Two of the four rotors on our camera quadcopter turn anticlockwise, and this is their propeller. Each must give 29 N at 20,500 rpm and about 3.3 N in a hover, within a 191 mm circle, the 7.5 inch class.

It sits on a flat seat 14 mm across. Inside 9.6 mm the seat is sunk by 0.7 mm, so a small mark there does no harm. A plain 5 mm shank centres it for the first 4 mm above the seat. An M5 thread follows, and a flanged nut 11.8 mm across presses from above. The shaft ends 15 mm above the seat, and the nut needs 7.1 mm of that.

Pilots break propellers often, so it must be cheap, and tough enough to survive grass. Plastic walls from our shop must be at least 1 mm thick, though an edge may taper to half of that. Make 4,000 a year, plus spares.

Propellers are consumed, so I mould this one in a single shot of polycarbonate, which is tough. Three blades put enough area inside the fixed circle. Their pitch is 94 mm, and the chord peaks at 19.5 mm, 35 mm out.

At 20,500 rpm the tips run at 204 m/s. From spin alone, even an untapered blade would see 1,200 × 204² / 2 = 25 MPa at its root, against polycarbonate's 60 MPa. Lift adds bending there, which a test must settle. These blades taper, and 0.9 mm fillets ease them into the hub.

The section is cambered with a round nose. The 1 mm wall limit would leave a blunt tail, so both faces are bevelled there to a 0.5 mm land.

The hub is 14 mm across, like its seat, and 7 mm high, which leaves 8 mm of shaft for the nut. Its bore is 5.02 mm at the bottom, where the shank centres it, and opens upward by 0.6° of draft. Three small pockets between the blades thin the hub so that it cools evenly.

The part in build123d (millimetres):

```python
"""CCW propeller."""

import math
from functools import cache
from build123d import *

PROP_PITCH, BLADES, PROP_HUB, PROP_HIGH, PROP_BORE = 94, 3, 14, 7, 5.02
BLADE_STEEPEST, ROOT_TWIST, ROOT_FILLET = 26, 1.4, 0.9  # degrees, degrees a millimetre out from the axis, radius
BLADE_WALL, BLADE_EDGE, TAIL_BEVEL, BEVEL_REACH = 1, 0.5, 20, 2.2  # the least wall that fills, bevelled to the least land
BLADE_CAMBER = 0.04  # share of the chord
AEROFOIL = [(1, 0, 0, 0.5), (0, 4, 1.3, -0.5), (-1 / 3, -16 / 3, 0, 0), (0, 4, -1.3, 0.5), (1, 0, 0, -0.5)]
HUB_DRAFT, HUB_POCKET, HUB_POCKET_CIRCLE, HUB_POCKET_DEEP = 0.6, 2, 9.6, 5  # one pocket between each two blades
BLADE = [(4, 10, 4.6, 0, 3.1), (13, 12, 3.8, 0.3, 3.6), (23, 16.5, 2.7, 0.5, 4.4), (35, 19.5, 2.2, 0.5, 4.9), (50, 18, 1.9, 0.5, 5.2),
         (65, 15, 1.7, 0.3, 5.5), (79, 11.5, 1.55, -0.3, 5.8), (89, 8, 1.4, -1.3, 6), (95.2, 4, 1.3, -2.6, 6.1)]
UP = (Align.CENTER, Align.CENTER, Align.MIN)
DOWN = (Align.CENTER, Align.CENTER, Align.MAX)
SIDES = (1, -1)


def turned(origin, angle, u, v=0):
    """The point u along and v across a line that leaves origin at angle."""
    c, s = math.cos(math.radians(angle)), math.sin(math.radians(angle))
    return origin[0] + u * c - v * s, origin[1] + u * s + v * c


def shape(points, radius=0, plane=Plane.XY):
    """A polygon with rounded corners, lying in plane."""
    if sum(a[0] * b[1] - a[1] * b[0] for a, b in zip(points, [*points[1:], points[0]])) < 0:
        points = points[::-1]
    with BuildSketch(plane) as sketch:
        Polygon(*points, align=None)
        if radius:
            fillet(sketch.vertices(), radius)
    return sketch.sketch


def on_blade(row, behind, cambers):
    """y and z of a point that lies behind a blade's nose, in chords, and above its chord."""
    r, chord, _, lead, high = row
    angle = min(math.degrees(math.atan(PROP_PITCH / (2 * math.pi * r))), BLADE_STEEPEST, ROOT_TWIST * r)
    return turned((lead, high), angle, (0.5 - behind) * chord, cambers * BLADE_CAMBER * chord)


def blade_section(row):
    """A cambered aerofoil: round nose, thickest at a third of the chord."""
    poles = [Vector(on_blade(row, behind, cambers)) + (0, up * row[2] + walls * BLADE_WALL) for behind, cambers, up, walls in AEROFOIL]
    with BuildSketch(Plane.YZ.offset(row[0])) as section:
        with BuildLine():
            Bezier(*poles)
            Line(poles[-1], poles[0])
        make_face()
    return section.sketch


def tail_bevel(row, side):
    """The wedge that thins one face toward the trailing edge; it runs out before the thick root."""
    r, chord, thick = row[:3]
    lift, points = BLADE_EDGE / 2 + max(thick - 3, 0) / 2, []
    for ahead, more in ((-0.3, 0), (BEVEL_REACH, 0), (-0.3, 2)):
        behind = 1 - ahead / chord
        y, z = on_blade(row, behind, 4 * behind * (1 - behind))
        points.append((y, z + side * (lift + more + ahead * math.tan(math.radians(TAIL_BEVEL)))))
    return shape(points, plane=Plane.YZ.offset(r))


@cache
def make_ccw_propeller():
    with BuildPart() as blade:
        loft([blade_section(row) for row in BLADE])
    with BuildPart() as bevels:
        for side in SIDES:
            loft([tail_bevel(row, side) for row in BLADE[1:]])
    with BuildPart() as propeller:
        draft = PROP_HIGH * math.tan(math.radians(HUB_DRAFT))
        Cylinder(PROP_HUB / 2, PROP_HIGH, align=UP, rotation=(0, 0, 180 / BLADES))
        with PolarLocations(0, BLADES):
            add(blade.part)
        fillet(propeller.edges(Select.NEW).filter_by(lambda e: e.length > PROP_HUB), ROOT_FILLET)
        with PolarLocations(0, BLADES):
            add(bevels.part, mode=Mode.SUBTRACT)
        Cone(PROP_BORE / 2, PROP_BORE / 2 + draft, PROP_HIGH, align=UP, mode=Mode.SUBTRACT)  # its narrow end sits on the shaft's pilot
        with Locations((0, 0, PROP_HIGH)):
            with PolarLocations(HUB_POCKET_CIRCLE / 2, BLADES, start_angle=180 / BLADES):
                Cone(HUB_POCKET / 2 - draft, HUB_POCKET / 2, HUB_POCKET_DEEP, align=DOWN, mode=Mode.SUBTRACT)
    return propeller.part


result = make_ccw_propeller()
```
